This is the outer end of a wheel balancer's spindle, on which the fitter slides centring cones and spins a quick nut. Distances run outwards from the end face of the main shaft.
- Main shaft: 36 mm nose, ground to 35.99. In its end is a ground socket, 22 mm bore and 20.5 mm deep, with an M10 thread beyond it that ends 46 mm in.
- Cones: 36 H7 bore. They must centre on the main shaft and still be centred when they sit across the joint, up to 15 mm out.
- Quick nut: Tr36 x 3, usable from 30 to 145 mm out.
- Load: a 65 kg wheel, 640 N, taken at the outer end; turns at about 200 r/min.
- The nut wears the thread, so a workshop must be able to change the piece with hand tools.
- Grit and water. 2,000 a year, plus spares.

Cones need a true seat, while the nut needs a thread that may wear, so I separate the two. The first 19 mm outside the joint is a plain seat ground to 35.99 mm, level with the main shaft. The thread's crest is only 35.92 mm, so a cone slides over it and centres on the ground part.

A 21.99 mm spigot, 19 mm long, locates in the socket. It stops 1.5 mm short of the bottom, so that the shoulder can seat on the shaft's face. In a bare corner between spigot and shoulder, the grinding wheel would leave a radius that rides on the socket's sharp edge and holds the shoulder off. So the spigot has a relief groove at its root, 2 mm wide and 0.3 mm deep. The groove's own corners are turned to a radius of 0.2 mm, less than its depth, so they stay clear of that edge too.

An M10 x 160 screw through the middle draws the arbor on, and one key changes it. The screw's head sits 45 mm deep in a 17 mm counterbore, out of the nut's way.

With 640 N at the outer end, 165 mm from the joint, the hollow spigot sees 106 Nm / 980 mm³ = 108 MPa, and in the relief groove 106 Nm / 890 mm³ = 119 MPa. Bar of 42CrMo4 carries that easily without hardening. It is drilled, turned and threaded, then spigot and seat are ground between the same centres so that they run true to each other.

The model, in OpenSCAD:

```openscad
// Arbor. z runs outwards from the spigot's inner end; the main shaft's end face is at z = 19.

$fn = 96;

CLEAR = [[3, 3.4], [4, 4.5], [5, 5.5], [6, 6.6], [8, 9], [10, 11]];
// radii: a 36 H7 cone passes the thread and centres on the ground seat
CONE_SEAT = 17.995;
ARBOR_CREST = 17.96;
ARBOR_LENGTH = 184;
ARBOR_THREAD = 44;
ARBOR_SINK = [17, 45];
ARBOR = [
    [10, 0], [10.995, 1], [10.995, 17], [10.695, 17], [10.695, 19], [17, 19],  // the relief groove lets the shoulder seat; its corners, drawn sharp here, are turned to 0.2
    [CONE_SEAT, 20], [CONE_SEAT, 38], [16, 38], [16, ARBOR_THREAD],
    [ARBOR_CREST, ARBOR_THREAD], [ARBOR_CREST, 182], [16, ARBOR_LENGTH]
];
CENTRES = [9, 18.5, 13];  // 60 degree centres of shaft and arbor
eps = 0.01;

// A round body about z from [radius, z] corners.
module turned(profile) {
    rotate_extrude() polygon(profile);
}

module arbor() {
    difference() {
        turned(concat(
            [[0, CENTRES[2] * cos(30)], [CENTRES[2] / 2, 0]],
            ARBOR,
            [[CENTRES[1] / 2, ARBOR_LENGTH], [0, ARBOR_LENGTH - CENTRES[1] * cos(30)]]
        ));
        translate([0, 0, -eps])
            cylinder(d = lookup(10, CLEAR), h = ARBOR_LENGTH + 2 * eps);
        translate([0, 0, ARBOR_LENGTH - ARBOR_SINK[1]])
            cylinder(d = ARBOR_SINK[0], h = ARBOR_SINK[1] + eps);
    }
}

arbor();
```
